- Joins a drone's propeller guard to its folding hinge, and stops the fold at 97°.
- Datum: hinge axis, s = 0 at the face of the spring case's collar.
- Case: 5.94 mm across, 5.44 over flats, s 0 to 4.05; collar 6.1 across, s −0.6 to 0.
- Fixed shaft: disc 5.9 across, s 4.1 to 5.1, with a dog 2 wide that reaches 4.4 from the axis. Collar and disc hold the knuckle endways, with 0.1 play.
- Guard's lug: a flat face 3.0 above the axis at s −0.5, 14.4 wide, 3.7 to 8.0 toward the rotor. Two 1.6 × 5 thread-forming screws, 5.9 toward the rotor and 10 apart, pass 1.4 mm of lug.
- Toward +s the axis sinks from that face at 20.9°; in plan it is 1.5° off square to the guard's strut, away from the rotor.
- Seen toward +s with the lug on top, the rotor is on the left, and the guard folds downward. With the guard open, and measured square to the axis, one flat of the case faces 50.1° above the rotor's direction, and the dog points 87.9° below it.
- Load: 20 N, which presses the hinge up toward the lug.
- 500,000 a year.

The load tips the leaf about the lug's outer edge: 20 N acts 3.7 mm outside it and the screws 2.2 mm inside, so they pull 20 × 3.7 / 2.2 = 34 N, 17 N each. Of the 3.6 mm of screw in the leaf, the point takes 1.3. Glass-filled polyamide holds the pull easily over the other 2.3 mm of thread, about 1.5 MPa in shear, and stays stiff in thin walls.

The body is a short tube, about 7.6 mm outside, with some 0.85 mm round the case. Its bore copies the case's flats, which carry the torque, and has a shoulder at each end for collar and disc. A notch for the dog breaks through the wall at the disc's end; one end of it is the folded stop.

A web joins the tube to a leaf 4.4 mm deep that fills the lug's width. The outside is drafted along the hinge, the direction in which the bore is moulded. The screw holes slant to that direction and are drilled afterwards in a jig.

The part in build123d (millimetres):

```python
"""Front left knuckle. z runs along the hinge axis, and the brief's s = 0 lies at z = 1; x points toward the rotor, y up toward the lug."""

import math
from functools import cache
from build123d import *

DRAFT = 1
PILOT = 1.25
GUARDS = {"front": ((83, -60, 34.6), 1.5, 1.5, 159.7), "rear": ((60, 60, 42.6), 6.4, 2.2, 215.4)}
CORNERS = [("front", 1), ("front", -1), ("rear", 1), ("rear", -1)]
RIM_SEAM = -2.2
LUG_FROM, LUG_R, LUG_WIDTH, LUG_SCREW, LEAF_DEPTH = 54.7, 59, 14.4, (56.8, 5), 4.4
FOLDS = {"front": (62.7, -5.2, -1.5, -0.5), "rear": (65.5, -7.1, 2, -3.5)}
CASE_D = 5.9
CASE_FLATS = 5.4
CASE_NECK = 5.3
CASE_STEP = 1
CASE_ENDS = (-4.4, 5.05)
COLLAR_D = 6.1
CAM_OPEN = 48
KNUCKLE_LENGTH = 6
DISC_FACE = 5.1
RUNNING = 0.08
END_PLAY = 0.1  # along the hinge, between the knuckle and the shaft's disc
DOG, DOG_SPARE = (2, 4.4), 2  # the dog on a shaft's disc: width and reach; degrees that it could turn on past the open stop
KNUCKLE_R = 3.9
CUT = Mode.SUBTRACT


def tan(degrees):
    return math.tan(math.radians(degrees))


def outline(points, radius=0, inset=0, plane=Plane.XY):
    """A face through points, with round corners."""
    turn = sum(a[0] * b[1] - b[0] * a[1] for a, b in zip(points, [*points[1:], points[0]]))
    with BuildSketch(plane) as sketch:
        Polygon(*(points if turn > 0 else points[::-1]), align=None)
        if inset:
            offset(amount=-inset, kind=Kind.INTERSECTION)
        if radius:
            fillet(sketch.vertices(), radius)
    return sketch.sketch.face()


def level(z):
    return Plane.XY.offset(z)


def post(x, y, z0, z1, d, draft=DRAFT):
    """A round post that is d across at its free end z1, and grows toward z0."""
    root = d / 2 + abs(z1 - z0) * tan(draft)
    plane = Plane((x, y, z0), x_dir=(1, 0, 0), z_dir=(0, 0, z1 - z0))
    return Solid.make_cone(root, d / 2, abs(z1 - z0), plane) if draft else Solid.make_cylinder(d / 2, abs(z1 - z0), plane)


def block(x0, x1, y0, y1, z0, z1):
    return Solid.make_box(abs(x1 - x0), abs(y1 - y0), abs(z1 - z0), Plane((min(x0, x1), min(y0, y1), min(z0, z1))))


def rod(plane, d, start, end):
    return Solid.make_cylinder(d / 2, end - start, plane.offset(start))


def with_flats(d, flats, start, end):
    """A round bar along z with two flats that face along x."""
    return rod(Plane.XY, d, start, end) & block(-flats / 2, flats / 2, -d, d, start, end)


def flipped(plane):
    """The frame in which the mirrored piece stands on the right side."""
    other = lambda v: Vector(-v.X, v.Y, v.Z)
    return Plane(other(plane.origin), x_dir=other(plane.x_dir), z_dir=other(plane.z_dir))


def on_side(plane, side):
    return plane if side > 0 else flipped(plane)


def guard_plane(end, side=1):
    """Origin in the middle of the upper spokes, x along the strut."""
    centre, pitch, roll, heading = GUARDS[end]
    return on_side(Plane(Pos(centre) * Rot(0, roll, 0) * Rot(pitch, 0, 0) * Rot(0, 0, heading)), side)


def fold_plane(end, side=1):
    """z runs down the hinge, which leans so that it stands the guard upright; x points to the guard's centre."""
    reach, depth, skew, start = FOLDS[end]
    guard = guard_plane(end)
    radial = guard.x_dir.rotate(Axis((0, 0, 0), guard.z_dir), skew)
    axis = radial.cross(Vector(1, 0, 0) - guard.z_dir)
    plane = Plane(guard.from_local_coords((reach, 0, depth)), x_dir=-radial, z_dir=axis * -axis.Z)
    return on_side(plane.offset(start), side)


def shaft_plane(end, side=1):
    """As the fold, but with x level: the shaft's flats stand upright."""
    fold = fold_plane(end)
    square = fold.z_dir.cross(Vector(0, 0, 1))
    return on_side(Plane(fold.origin, x_dir=square * square.X, z_dir=fold.z_dir), side)


def fold_angle(end, side):
    axis, normal, upright = fold_plane(end, side).z_dir, guard_plane(end, side).z_dir, Vector(side, 0, 0)
    a, b = (v - axis * v.dot(axis) for v in (normal, upright))
    return round(math.degrees(math.atan2(axis.dot(a.cross(b)), a.dot(b))), 1)


def dog_turn(end, side):
    """Turns a shaft so that its dog, along y, points down."""
    return Rot(0, 0, 180 * (shaft_plane(end, side).y_dir.Z > 0))


def case_place(end, side=1):
    """A cartridge's case, clocked so that its cam passes the top of the shaft's halfway through the fold."""
    return Location(shaft_plane(end, side)) * Rot(0, 0, -math.copysign(CAM_OPEN, fold_angle(end, side)))


def lug_screws():
    return [(LUG_SCREW[0], side * LUG_SCREW[1]) for side in (1, -1)]


def guard_in_fold(end):
    """Takes the left guard's frame into that of its fold."""
    return Location(fold_plane(end)).inverse() * Location(guard_plane(end))


def knuckle_leaf(end):
    """Square to the guard, but its long sides are drafted along the hinge."""
    near, far = (FOLDS[end][0] - r for r in (LUG_R, LUG_FROM))
    lean = 20 * tan(DRAFT)
    sides = outline([(near, 0), (near + lean, -20), (far - lean, -20), (far, 0), (far - lean, 20), (near + lean, 20)], plane=Plane.XZ.offset(-20))
    slab = guard_in_fold(end) * block(LUG_FROM - 3, LUG_R + 3, -LUG_WIDTH / 2, LUG_WIDTH / 2, RIM_SEAM - LEAF_DEPTH, RIM_SEAM)
    return slab & Solid.extrude(sides, (0, -40, 0))


def dog_way(end):
    """The notch that the shaft's dog sweeps. Its one end is the stop of the folded guard; the other holds the shaft's flats upright until the guard is hung."""
    half, reach, fold = DOG[0] / 2 + 0.02, DOG[1] + 0.1, fold_angle(end, 1)
    down = Plane(Location(fold_plane(end)).inverse() * Location(shaft_plane(end)) * dog_turn(end, 1)).y_dir
    first, last = sorted(math.degrees(math.atan2(down.Y, down.X)) - turn for turn in (fold, -math.copysign(DOG_SPARE, fold)))
    root, tip = (math.sqrt(r ** 2 - half ** 2) for r in (CASE_NECK / 2, reach))
    at = lambda angle, x, y: Vector(x, y).rotate(Axis.Z, angle)
    with BuildPart() as way:
        with BuildSketch(level(DISC_FACE - END_PLAY)):
            with BuildLine():
                arc = ThreePointArc(at(first, tip, -half), at((first + last) / 2, reach, 0), at(last, tip, half))
                Polyline(arc @ 1, at(last, root, half), (0, 0), at(first, root, -half), arc @ 0)
            make_face()
        extrude(amount=6)
    return way.solid()


def collar_seat():
    return rod(Plane.XY, COLLAR_D + 0.05, CASE_ENDS[0], CASE_STEP)


def knuckle_bore(end):
    """The case is pressed in as far as its collar, and the shaft's disc runs in the other end: the knuckle is held between the two."""
    floor = DISC_FACE - END_PLAY
    bore = collar_seat() + with_flats(CASE_D, CASE_FLATS, CASE_STEP, floor) + rod(Plane.XY, CASE_D + RUNNING, floor, KNUCKLE_LENGTH + 5)
    return [Location(fold_plane(end)).inverse() * case_place(end) * bore, dog_way(end)]


def knuckle_drilling(end, magnet=False):
    """Mouth, diameter and depth of each hole in a knuckle's leaf, in the guard's frame."""
    return [((x, y, RIM_SEAM), PILOT, LEAF_DEPTH + 1) for x, y in lug_screws()] + [((LUG_SCREW[0], 0, RIM_SEAM), 2.6, 3.1)] * magnet


def knuckle_web(end):
    guard = Plane(guard_in_fold(end))
    reach = FOLDS[end][0] - LUG_R + 1.2
    rise = (RIM_SEAM - LEAF_DEPTH / 2 - guard.to_local_coords((0, 0, KNUCKLE_LENGTH / 2)).Z) / guard.z_dir.Y
    with BuildPart() as web:
        extrude(outline([(0, 1.6), (0, -1.6), (reach, rise - 1.6), (reach, rise + 1.6)]), KNUCKLE_LENGTH, taper=DRAFT)
        split(bisect_by=guard.offset(RIM_SEAM), keep=Keep.BOTTOM)
    return web.solid()


@cache
def make_knuckle(end="front", side=1, drilled=True):
    """Holds a hinge's cartridge; its leaf is screwed under the rim's lug. Built along the hinge."""
    holes = knuckle_drilling(end, (end, side) == CORNERS[3])
    with BuildPart() as knuckle:
        add([post(0, 0, 0, KNUCKLE_LENGTH, 2 * KNUCKLE_R - 0.2), knuckle_web(end), knuckle_leaf(end)])
        add(knuckle_bore(end), mode=CUT)
        if drilled:
            add([guard_in_fold(end) * post(x, y, z + 1, z - depth, d, 0) for (x, y, z), d, depth in holes], mode=CUT)
    return knuckle.part if side > 0 else mirror(knuckle.part, Plane.XZ)


result = make_knuckle('front', 1)
```
